Inside an artificial hand, this piece closes three finger drives and carries the thumb. Datum: x from wrist, y from hand's middle, z from the drive block beneath (x 26 to 87, 55 wide). Nuts sliding at y -20, 0 and 20 each press up with 40 N. From pins on them at z -3.2, x 69 to 84, four links, 2 mm thick and 3.5 mm deep, rise forward past this piece's front edge: at y -25.1, -5.1 and 14.9 by up to 16°, at y 25.1 by up to 21°. Five M2.5 screws come from below at (40.5, -8.5), (40.5, 10), (81, -10.2), (81, 8.5) and (81, -32.4). The thumb's 12 x 10 mm motor and screw lie along y -17, z 11.8, gearbox face at x 36, pushing 140 N through 9 mm thrust bearings; a clamp covers their upper half. Its 14 mm barrel swings from x 54.5 to 91.5 on a 13 mm rear spigot, and a bearing plate bolts on at x 91.7, at (y -8.3, z 5.8) and (-31.5, 3.8). A circuit board rests at z 6.8 over (47, 24.5), (86.5, -0.5), (86.5, 20). 150 a year.

So many seats at different heights in one piece point to printing; sintered PA12 gives them without a tool and is used as printed.

The plate is 3.3 mm thick, and 4.6 mm over the sliding nuts. That makes it (4.6 / 3.3)³ = 2.7 times as stiff there against their 120 N. Three short ribs underneath keep the finger motors down in their pockets.

The lower half of the thumb's housing grows out of the plate. A 3 mm wall between the two thrust bearings takes the 140 N either way, and the motor has 0.2 mm of play all round, so it gives only torque. The spigot runs in a 13.3 mm seat, and a trough clears the barrel by 0.4 mm.

Two posts, 8 mm deep, hold the bearing plate. The M2.5 inserts for the screws from below sit above a shoulder, so tightening draws them in, not out.

The model, in build123d:

```python
"""Deck. Closes the three finger drives, and carries the thumb's drive, both its bearings and the main board.
The top of the drive block, z 0 in the brief, is z 34.2 here; x and y are the same."""

import math
from collections import namedtuple
from build123d import *

FINGER_Y = {"index": -30, "middle": -10, "ring": 10, "little": 30}
THUMB_Y = -22
Hinge = namedtuple("Hinge", "at angle radius lip opens closes side", defaults=(30, 60, -1))
KNUCKLE_AT = {"index": (115, 31), "middle": (115, 31), "ring": (115, 31), "little": (110, 33)}
KNUCKLES = {name: Hinge(Vector(x, FINGER_Y[name], z), 30, 7.5, 82) for name, (x, z) in KNUCKLE_AT.items()}
THUMB_HINGE = Hinge(Vector(90, THUMB_Y, 77), 38, 8.5, 52, 15, 45, 1)
SWING_GAP = 0.4
LINK_WIDTH = 3.5
LINK_SLOT = 2.6
LINK_OFFSET = 5.1
LINK_LENGTHS = {"coupling": 35, "finger": 37, "little": 32.5, "thumb": 25}
Crank = namedtuple("Crank", "radius link drive side")  # side: that of the nut on which the link lies
CRANKS = {"index": Crank(10, "finger", "index", -1), "middle": Crank(10, "finger", "middle", -1), "ring": Crank(10, "finger", "ring", -1),
          "little": Crank(9.7, "little", "ring", 1), "thumb": Crank(11, "thumb", "thumb", -1)}
MOTOR_SECTION = (12, 10)
GEARBOX_LENGTH = 9
CAN_LENGTH = 15
SCREW_D = 4
BED_PLAY = 0.2
THRUST_D = 9
THRUST_HEIGHT = 4
THRUST_WALL = (7, 10)
THRUST_NUT = (7, 2)
Drive = namedtuple("Drive", "at nut pin_x pin_rise lift")  # the gearbox's face, the nut's length, where its pin stands, how far above the screw, and the nut's play to roof and floor
DRIVES = {**{name: Drive((38, y, 26.5), 16, 79, 4.5, 0.1) for name, y in (("index", -20), ("middle", 0), ("ring", 20))}, "thumb": Drive((36, -17, 46), 14, 77, 7, BED_PLAY)}
BLOCK_X = (26, 87.3)
BLOCK_WIDTH = 55
BLOCK_Z = (17, 34.2)
DECK_TOP = 37.5
BLOCK_SCREWS = [(40.5, -8.5), (40.5, 10), (81, -10.2), (81, 8.5)]
SIDE_SCREW = (81, -32.4)
DECK_BOSS_TOP = 39.5
DECK_PAD_X, DECK_PAD_WIDTH, DECK_PAD_TOP = (36, 83), 50, 38.8
BOSS_D = 6
CLAMP_X = 22
CLAMP_SCREWS = [(25, -8.2), (46, -8.5), (46, -24.8)]
HOUSING_WIDTH = 16
BARREL = (54.5, 91.5)
BARREL_R = 7
SPIGOT_D = 13
SPIGOT_LENGTH = 4.2
SWING_PLAY = 0.3
QUADRANT_SCREWS = [(8.7, -6), (-14.5, -8)]
MAIN_BOARD_AT = (61, 11.5, 41)
MAIN_BOARD_HOLES = [(-14, 13), (25.5, -12), (25.5, 8.5)]
INSERT_HOLE = {2: 3, 2.5: 3.5}  # by thread; the inserts' knurls are 0.5 larger than these holes and melt into the nylon


def way(angle):
    """The direction in the XZ plane that rises by angle from +X."""
    return Vector(math.cos(math.radians(angle)), 0, math.sin(math.radians(angle)))


ADD, CUT, KEEP = Mode.ADD, Mode.SUBTRACT, Mode.INTERSECT
X = Vector(1, 0, 0)
Y = Vector(0, 1, 0)
FAR = 300


def about(size, middle=0):
    return middle - size / 2, middle + size / 2


def slab(xs, ys, zs, mode=ADD, on=Plane.XY):
    with BuildSketch(on.offset(zs[0])) as outline:
        with Locations((sum(xs) / 2, sum(ys) / 2)):
            Rectangle(xs[1] - xs[0], ys[1] - ys[0])
    extrude(outline.sketch, zs[1] - zs[0], dir=on.z_dir, mode=mode)


def rounds(d, zs, spots=((0, 0),), mode=ADD, on=Plane.XY):
    with BuildSketch(on.offset(zs[0])) as outline:
        with Locations(*spots):
            Circle(d / 2)
    extrude(outline.sketch, zs[1] - zs[0], dir=on.z_dir, mode=mode)


def holes(d, zs, spots=((0, 0),), on=Plane.XY):
    rounds(d, zs, spots, CUT, on)


ROOTS = {**KNUCKLES, "thumb": THUMB_HINGE}


def rise(v):
    return math.degrees(math.atan2(v.Z, v.X))


def meet(centre, radius, other, length, side):
    """The pin of a crank about centre, whose link of that length ends at other."""
    span = math.hypot((other - centre).X, (other - centre).Z)
    return centre + way(rise(other - centre) + side * math.degrees(math.acos((radius ** 2 + span ** 2 - length ** 2) / (2 * radius * span)))) * radius


def nut_pin(name, travel=0):
    """In the plane of that digit's link; the nut travels toward its motor."""
    crank = CRANKS[name]
    (_, y, z), _, x, pin_rise, _ = DRIVES[crank.drive]
    return Vector(x - travel, y + crank.side * LINK_OFFSET, z + pin_rise)


def crank_pin(name, travel=0):
    h, crank, nut = ROOTS[name], CRANKS[name], nut_pin(name, travel)
    return meet(Vector(h.at.X, nut.Y, h.at.Z), crank.radius, nut, LINK_LENGTHS[crank.link], h.side)


def stroke(name):
    """The travels of that digit's nut with the hand open and shut."""
    lead = CRANKS[name].drive
    h, crank, nut = ROOTS[lead], CRANKS[lead], nut_pin(lead)
    pins = [h.at + way(rise(crank_pin(lead) - h.at) - h.side * turn) * crank.radius for turn in (-h.opens, h.closes)]
    return [nut.X - pin.X + math.sqrt(LINK_LENGTHS[crank.link] ** 2 - (pin.Z - nut.Z) ** 2) for pin in pins]


SWING = Plane((0, *DRIVES["thumb"].at[1:]), Y, X)
QUADRANT_X = BARREL[1] + BED_PLAY
THRUST_NUT_X = (THRUST_WALL[0] - THRUST_HEIGHT - THRUST_NUT[1], THRUST_WALL[1] + THRUST_HEIGHT)


def drive_bed(drive, up=0):
    """A wall between two thrust bearings takes the screw's push and pull; the motor floats in its pocket and gives only torque. With up, it is open from above."""
    across = Plane(drive.at, Y, X)
    wide, high = (about(size + 2 * BED_PLAY) for size in MOTOR_SECTION)
    gearbox, can = (-GEARBOX_LENGTH - 2 * BED_PLAY, 2 * BED_PLAY), (-GEARBOX_LENGTH - CAN_LENGTH, -GEARBOX_LENGTH)
    slab(wide, (high[0], max(high[1], up)), gearbox, CUT, across)
    with BuildSketch(across.offset(can[0])) as outline:
        Circle(wide[1])
        Rectangle(FAR, 2 * high[1], mode=KEEP)
    extrude(outline.sketch, CAN_LENGTH, mode=CUT)
    seat = THRUST_D + 2 * BED_PLAY
    for d, span in ((seat, (0, THRUST_WALL[0])), (SCREW_D + 0.8, THRUST_WALL), (seat, (THRUST_WALL[1], THRUST_NUT_X[1] + 2 * THRUST_NUT[1]))):
        holes(d, span, on=across)
        if up:
            slab(about(d), (0, up), span, CUT, across)
    if up:
        slab(wide, (0, up), can, CUT, across)


FINGER_DRIVES = {name: DRIVES[name] for name in ("index", "middle", "ring")}
DECK_SCREWS = [*BLOCK_SCREWS, SIDE_SCREW]
BOARD_SCREWS = [(MAIN_BOARD_AT[0] + x, MAIN_BOARD_AT[1] + y) for x, y in MAIN_BOARD_HOLES]
CLAMP_Z, HOUSING_X = SWING.origin.Z, (CLAMP_X, BARREL[0] - BED_PLAY)


def thumb_bed():
    drive_bed(DRIVES["thumb"])
    holes(SPIGOT_D + SWING_PLAY, (BARREL[0] - SPIGOT_LENGTH - SWING_GAP, BARREL[0]), on=SWING)


with BuildPart() as deck:
    slab((BLOCK_X[0], QUADRANT_X), about(BLOCK_WIDTH), (BLOCK_Z[1], DECK_TOP))
    slab(DECK_PAD_X, about(DECK_PAD_WIDTH), (DECK_TOP, DECK_PAD_TOP))  # thicker where the nuts bear up against it
    for drive in FINGER_DRIVES.values():
        slab((-11, -1), about(7), (MOTOR_SECTION[1] / 2 + BED_PLAY, BLOCK_Z[1] - drive.at[2]), on=Plane(drive.at))
    slab(HOUSING_X, about(HOUSING_WIDTH, SWING.origin.Y), (BLOCK_Z[1], CLAMP_Z))
    rounds(BOSS_D - 0.5, (BLOCK_Z[1], CLAMP_Z), CLAMP_SCREWS)
    rounds(BOSS_D + 0.6, (BLOCK_Z[1], DECK_BOSS_TOP), DECK_SCREWS)
    slab((SIDE_SCREW[0] - 12, QUADRANT_X), (SIDE_SCREW[1] - 1, 0), (BLOCK_Z[1], DECK_TOP))
    for y, z in QUADRANT_SCREWS:  # two posts for the bearing plate, each tied to a screw of the deck
        slab(about(BOSS_D, y), (BLOCK_Z[1] - CLAMP_Z, z), (QUADRANT_X - 8, QUADRANT_X), on=SWING)
    rounds(BOSS_D, (QUADRANT_X - 8, QUADRANT_X), QUADRANT_SCREWS, on=SWING)
    holes(2 * (BARREL_R + SWING_GAP), (HOUSING_X[1], QUADRANT_X), on=SWING)
    thumb_bed()
    for name, h in KNUCKLES.items():  # the links rise under its front edge
        start = nut_pin(name, stroke(name)[1] * 0.75)
        slab((0, 30), (-5, LINK_WIDTH / 2 + SWING_GAP), about(LINK_SLOT + SWING_GAP), CUT, Plane(start, crank_pin(name, stroke(name)[1] / 2) - nut_pin(name, stroke(name)[1] / 2), -Y))
    rounds(BOSS_D - 0.5, (BLOCK_Z[1], MAIN_BOARD_AT[2]), BOARD_SCREWS)
    holes(INSERT_HOLE[2], (MAIN_BOARD_AT[2] - 5, MAIN_BOARD_AT[2]), BOARD_SCREWS)
    holes(INSERT_HOLE[2], (CLAMP_Z - 5.5, CLAMP_Z), CLAMP_SCREWS)
    holes(INSERT_HOLE[2.5], (QUADRANT_X - 5.5, QUADRANT_X), QUADRANT_SCREWS, SWING)
    holes(2.9, (BLOCK_Z[1], DECK_TOP), DECK_SCREWS)
    holes(INSERT_HOLE[2.5], (DECK_BOSS_TOP - 4, DECK_BOSS_TOP), DECK_SCREWS)  # the screws draw these inserts against a shoulder
    holes(INSERT_HOLE[2.5] + 1, (DECK_BOSS_TOP, CLAMP_Z), DECK_SCREWS)

result = deck.part
```
